Where the otherwise bare earth bar of a trunking section leaves the housing, it needs an insulating sleeve that also gives a rubber seal something smooth to grip; there are two a section, 2,400 a year. The bar is 95 x 4.76 mm with 0.5 mm edge radii, and the seal is made for a section of 96 x 5.76. Measured from the housing's end, a slotted spacer surrounds the bar from 16.6 inside to 12.9 outside, and the blade's tip is 115 outside with its last 60 kept bare for the joint; the bar slides up to 1 mm with heat.

The seal's section leaves 0.5 mm on every face, which two 0.25 mm layers of polyester film fill. Film wound on the bar and bonded to it follows the rounded edges and moves with the bar, so the seal always works on the same smooth surface.

That leaves the length to choose. The joint allows the sleeve to reach 55 mm outside the housing, and I stop at 52. At 80 mm long it then starts 28 mm inside, which is 11 mm beyond the spacer's inner end. The bar can slide by its 1 mm without an edge of film entering the slot. The rest of the bar stays unwrapped for its earth contact.

The part in FreeCAD (millimetres):

```python
"""Earth wrap. A sleeve on the root of each earth blade; y = 0 is its outer end."""

import math

import FreeCAD as App
import Part
from FreeCAD import Vector

BAR_H = 95
BAR_T = 4.76  # half-hard stock strip, 3/16 inch
BAR_R = 0.5  # the strip's eased edges spare the film
WRAP_T = 0.5  # two layers of polyester film with their adhesive
WRAP_H = BAR_H + 2 * WRAP_T
WRAP_W = BAR_T + 2 * WRAP_T
EARTH_WRAP_L = 80  # the earth bar is wrapped only where it leaves the housing


def rounded_rectangle(width, height, radius):
    """A face in the XZ plane, centred on the origin, with rounded corners."""
    x, z, r = width / 2, height / 2, radius
    k = r * (1 - math.sqrt(0.5))  # from a sharp corner to the middle of its arc
    edges = [
        Part.LineSegment(Vector(-x + r, 0, -z), Vector(x - r, 0, -z)),
        Part.Arc(Vector(x - r, 0, -z), Vector(x - k, 0, -z + k), Vector(x, 0, -z + r)),
        Part.LineSegment(Vector(x, 0, -z + r), Vector(x, 0, z - r)),
        Part.Arc(Vector(x, 0, z - r), Vector(x - k, 0, z - k), Vector(x - r, 0, z)),
        Part.LineSegment(Vector(x - r, 0, z), Vector(-x + r, 0, z)),
        Part.Arc(Vector(-x + r, 0, z), Vector(-x + k, 0, z - k), Vector(-x, 0, z - r)),
        Part.LineSegment(Vector(-x, 0, z - r), Vector(-x, 0, -z + r)),
        Part.Arc(Vector(-x, 0, -z + r), Vector(-x + k, 0, -z + k), Vector(-x + r, 0, -z)),
    ]
    return Part.Face(Part.Wire([e.toShape() for e in edges]))


def round_wrap(room):
    """A wrapped bar's section with so much room all round."""
    return rounded_rectangle(WRAP_W + 2 * room, WRAP_H + 2 * room, BAR_R + WRAP_T + room)


along = Vector(0, -EARTH_WRAP_L, 0)
wrap = round_wrap(0).extrude(along)
wrap = wrap.cut(rounded_rectangle(BAR_T, BAR_H, BAR_R).extrude(along))

result = wrap
Part.show(result)
```
